- Pivot between a fork and the eye of a connecting rod in a robot arm. It is fixed in the fork; the rod swings on it.
- Datum: middle plane of the eye, y along the pin, near side positive.
- Two taper roller bearings, bore 45 mm, width 20 mm, with outer faces at y = ±54. Their play is set from the far side.
- Near side: a seal for a 55 mm shaft next to the bearing, then a fork cheek from 72 to 164 with a 64 mm bore. An M12 set screw comes through the cheek at y = 112.
- Far side: a sleeve with a 45 mm bore from −54 to −146, then a self-locking slotted nut M45 x 1.5, 10 mm thick.
- Load: 50 kN across the pin, reversing.
- It must come out again after years in service.
- 800 a year.

Each bearing passes 25 kN to the pin, 28 mm inside the cheek's face. That bends it with 700 N·m, or 78 N/mm² at 45 mm diameter. The load reverses, so I take 42CrMo4, turned, with ground seats.

The pin is stepped so that everything goes on from the far end: M45 x 1.5 thread, relief groove, 45 mm journal, 55 mm seal land, 64 mm head. The step at y = 54 stops the near bearing. The nut then pushes the sleeve against the far one and sets the play.

The journal is 0.011 mm over size, for a k6 fit. The head is 0.04 mm over its bore and presses into the cheek. A groove 14 mm wide and 61 mm across takes the set screw's tip, so any burr stays below the surface and doesn't score the bore.

An M16 thread, 24 mm deep in the head, takes a puller. Blackening protects what shows.

The part in build123d (millimetres):

```python
"""Rod pin. It stands along z, which is the brief's y: the near side is up."""

from math import radians, tan
from build123d import *

TIGHT = 0.04
JOURNAL = 0.011
ROD_BEARING_OUT = 54
ROD_SEAL = (55, 75, 8)
FORK_IN, FORK_OUT, PIN_HEAD, PIN_D = 72, 164, 64, 45
PITCH = {3: 0.5, 4: 0.7, 5: 0.8, 6: 1, 8: 1.25, 10: 1.5, 12: 1.75, 16: 2, 20: 2.5, 24: 3}


def up(z, turn=0):
    return Location((0, 0, z), (0, 0, turn))


HOME = Location()
PIN_GROOVE_Y, PIN_GROOVE_D = 112, PIN_HEAD - 3


def half_section(profile):
    """Points (r, z) of a turned profile (diameter, z); a corner's third number is its chamfer."""
    points = [Vector(c[0] / 2, c[1]) for c in profile]
    section = []
    for k, (corner, p) in enumerate(zip(profile, points)):
        neighbours = (points[k - 1], points[(k + 1) % len(points)])
        section += [p + (q - p).normalized() * corner[2] for q in neighbours] if len(corner) == 3 else [p]
    return [(p.X, p.Y) for p in section]


def turned(profile, frames=(HOME,), mode=Mode.ADD):
    """Revolves a profile about the z of each frame."""
    with BuildPart() as feature:
        with BuildSketch(Plane.XZ):
            Polygon(*half_section(profile), align=None)
        revolve()
    add([frame * feature.part for frame in frames], mode=mode)


def drill_point(d):
    return d / 2 / tan(radians(59))


def threaded(frames, size, depth):
    """Blind tapped holes, with the tap drill three pitches deeper."""
    core, floor = size - PITCH[size], depth + 3 * PITCH[size]
    turned([(0, 0), (size, 0), (size, -depth), (core, -depth), (core, -floor), (0, -floor - drill_point(core))], frames, Mode.SUBTRACT)


SLEEVE_END = FORK_OUT - 18
ROD_PIN = [(0, -SLEEVE_END - 14), (PIN_D, -SLEEVE_END - 14, 1.5), (PIN_D, -SLEEVE_END + 2), (PIN_D - 2.4, -SLEEVE_END + 2), (PIN_D - 2.4, -SLEEVE_END + 6), (PIN_D + JOURNAL, -SLEEVE_END + 6),
           (PIN_D + JOURNAL, ROD_BEARING_OUT), (ROD_SEAL[0], ROD_BEARING_OUT, 1), (ROD_SEAL[0], FORK_IN - 2), (PIN_HEAD + TIGHT, FORK_IN - 2, 1),
           (PIN_HEAD + TIGHT, PIN_GROOVE_Y - 7), (PIN_GROOVE_D, PIN_GROOVE_Y - 7), (PIN_GROOVE_D, PIN_GROOVE_Y + 7), (PIN_HEAD + TIGHT, PIN_GROOVE_Y + 7),
           (PIN_HEAD + TIGHT, FORK_OUT + 2, 2), (0, FORK_OUT + 2)]

with BuildPart() as part:
    turned(ROD_PIN)
    threaded([up(FORK_OUT + 2)], 16, 24)  # for the puller

result = part.part
```
